Design the insulating sleeve for a 4 mm test socket, at 300,000 a year. It keeps fingers off live metal at 500 V and must not come off with the plug.

The datum is the step where the brass tube begins. The tube is 4.9 mm across and ends at 16.7 mm. It carries a 5.4 mm barb from 1.4 mm, with a square lower face, to 3.4 mm, then tapers back to tube size at 4.8 mm. The sleeve goes on from the tube's free end.

Up to 5.7 mm the sleeve lies in a half-round housing trough 7.1 mm wide, whose floor is 0.3 mm below datum. Above that it may be at most 6.5 mm across, because the plug's shroud slides over it. The 4 mm pin must enter freely, and the metal must end at least 4 mm inside the mouth. The plastic has to be V-0 and stand 105 °C.

Moulded PA6 V0 gives the insulation and enough stretch to snap over the barb. The sleeve is 21 mm long, so the brass ends 4.3 mm inside its mouth. An inner shoulder at 16.7 mm rests on the tube's end, and the mouth narrows there to 4.3 mm, which passes the pin.

Two features hold it. The bore is 5.35 mm at the barb, 0.05 mm tight. Below the barb, a bead narrows it to 5.1 mm. The bead stretches by 0.3 / 5.1, about 6%, as it passes the barb, and must also strip off the core pin, so it is kept low and sloped on its entry side. Samples must show that it doesn't crack.

Outside, the base is 6.6 mm across for the trough, and the rest is 6.4 mm for the shroud. With 0.5° of draft inside and out, the wall round the tube stays between about 0.5 and 0.6 mm.

The part in FreeCAD (millimetres):

```python
"""Socket sleeve."""

from math import radians, tan
import FreeCAD as App
import Part
from FreeCAD import Vector

DRAFT = 0.5
SHANK_H = 1.8
SLEEVE_D, SLEEVE_L, BASE_D, BASE_L = 6.4, 21, 6.6, 5.7
TUBE_TOP = 18.5
MOUTH_D = 4.3
BARB_D = 5.4
BARB_FROM = 3.2
BARB_TO = 5.2
SLEEVE_GRIP, BEAD_D = 0.05, 5.1  # a bead in the sleeve's base snaps under the barb


def turned(points):
    corners = [Vector(r, 0, z) for r, z in points]
    face = Part.Face(Part.makePolygon(corners + corners[:1]))
    return face.revolve(Vector(0, 0, 0), Vector(0, 0, 1), 360)


def top_edges(shape):
    """The circles on the top face, the smallest first."""
    return sorted([e for e in shape.Edges if e.CenterOfMass.z > SLEEVE_L - 0.01], key=lambda e: e.Length)


slope, grip, stop = tan(radians(DRAFT)), (BARB_D - SLEEVE_GRIP) / 2, TUBE_TOP - SHANK_H
land, ledge = BARB_TO - SHANK_H + 0.2, BARB_FROM - SHANK_H - 0.2
outside = [(BASE_D / 2, 0), (BASE_D / 2 - slope * BASE_L, BASE_L), (SLEEVE_D / 2, BASE_L), (SLEEVE_D / 2 - slope * (SLEEVE_L - BASE_L), SLEEVE_L)]
inside = [(MOUTH_D / 2 + slope * (SLEEVE_L - stop), SLEEVE_L), (MOUTH_D / 2, stop), (grip - slope * (stop - land), stop), (grip, land)]
bead = [(grip, ledge), (BEAD_D / 2, ledge - 0.1), (BEAD_D / 2, ledge / 3), (grip, 0)]

sleeve = turned(outside + inside + bead)
sleeve = sleeve.makeFillet(0.4, [top_edges(sleeve)[-1]])
sleeve = sleeve.makeFillet(0.3, [top_edges(sleeve)[0]])

result = sleeve
Part.show(result)
```
